A bulkhead clinometer shows heel with a black needle that swings in front of a white face. The face carries the scale, and any offset from the pivot becomes a reading error.

- The pivot is 42.5 mm above the centre of the round recess that holds the face. The recess is 139 mm across with a flat floor.
- At the pivot a bush, 5.9 mm across, stands 0.8 mm above the floor; a 5 mm step on it goes on to 1.2 mm.
- At the foot of the recess a key 2 mm wide and 1 mm high reaches inward to 68 mm from the recess's centre.
- The needle's tip runs 77 mm from the pivot, its underside 3.8 mm above the floor; leave it at least 2 mm.
- Scale: 45 degrees each side of straight down, in single degrees, with fives, tens and zero easy to tell apart.
- Sunlight, damp, -5 to +50 °C.
- 3,000 a year.

Reading accuracy depends on the scale being true to the pivot, so marks, hole and outline should come from one set-up. A laser does that in white acrylic sheet, 1 mm thick, without tooling.

The pivot hole is 6 mm, which leaves 0.05 mm a side on the bush. At 80 mm radius that is under 0.04 degree. A notch of 2.1 mm at the foot fits the key and fixes the angle, over 110 mm from the pivot. The disc is 138.4 mm across and so stays 0.3 mm clear of the recess: bush and key locate it, and the edge doesn't fight them.

There are 91 marks, engraved 0.3 mm deep. Single degrees are 0.3 mm wide and start 77.5 mm from the pivot, just past the needle's tip. Fives are 0.5 mm wide; tens are 0.7 mm wide and 6 mm long. Zero runs from 71.5 to 83 mm and widens from 0.7 to 1.2 mm. The needle passes 2.8 mm above the face.

Bare engraving would be white on white and could hardly be read, so the marks are filled with black. The laser engraves through the sheet's protective film; a lightfast water-based acrylic paint, which doesn't craze the cut edges as solvents can, is rubbed in and the surplus wiped off, and the film is peeled once the paint is dry.

The part in FreeCAD (millimetres):

```python
"""Dial. Its hole is centred by the bush, and the notch at its foot takes the recess's key.
The recess's centre is at x = y = 0, and its floor at z = 27."""

import FreeCAD as App
import Part
from FreeCAD import Vector

DIAL_Z, DIAL_T, DIAL_R, DIAL_HOLE = 28, 1, 69.2, 6
PIVOT_Y, SCALE, TICK_DEPTH = 42.5, 45, 0.3
TICKS = {1: (77.5, 82, 0.3, 0.3),  # as fine as the beam engraves
         5: (77.3, 82.2, 0.5, 0.5), 10: (77, 83, 0.7, 0.7), 0: (71.5, 83, 0.7, 1.2)}
FLOOR_TOP = DIAL_Z - DIAL_T
KEY_W, KEY_L, KEY_PLAY = 2, 1.5, 0.1  # sets the dial's angle


def tick(degree):
    return TICKS[0 if degree == 0 else next(step for step in (10, 5, 1) if degree % step == 0)]


dial = Part.makeCylinder(DIAL_R, DIAL_T, Vector(0, 0, FLOOR_TOP))
hole = Part.makeCylinder(DIAL_HOLE / 2, DIAL_T, Vector(0, PIVOT_Y, FLOOR_TOP))
notch = Part.makeBox(KEY_W + KEY_PLAY, 2 * KEY_L, DIAL_T,
                     Vector(-(KEY_W + KEY_PLAY) / 2, -DIAL_R - KEY_L, FLOOR_TOP))
dial = dial.cut(hole).cut(notch)

# Engraved through the protective film, then filled with black paint, which isn't drawn
ticks = []
for degree in range(-SCALE, SCALE + 1):
    inner, outer, narrow, wide = tick(degree)
    corners = [(-wide / 2, -outer), (wide / 2, -outer), (narrow / 2, -inner), (-narrow / 2, -inner)]
    points = [Vector(x, PIVOT_Y + y, DIAL_Z - TICK_DEPTH) for x, y in corners]
    groove = Part.Face(Part.makePolygon(points + points[:1])).extrude(Vector(0, 0, TICK_DEPTH))
    groove.rotate(Vector(0, PIVOT_Y, 0), Vector(0, 0, 1), degree)
    ticks.append(groove)

result = dial.cut(ticks)
Part.show(result)
```
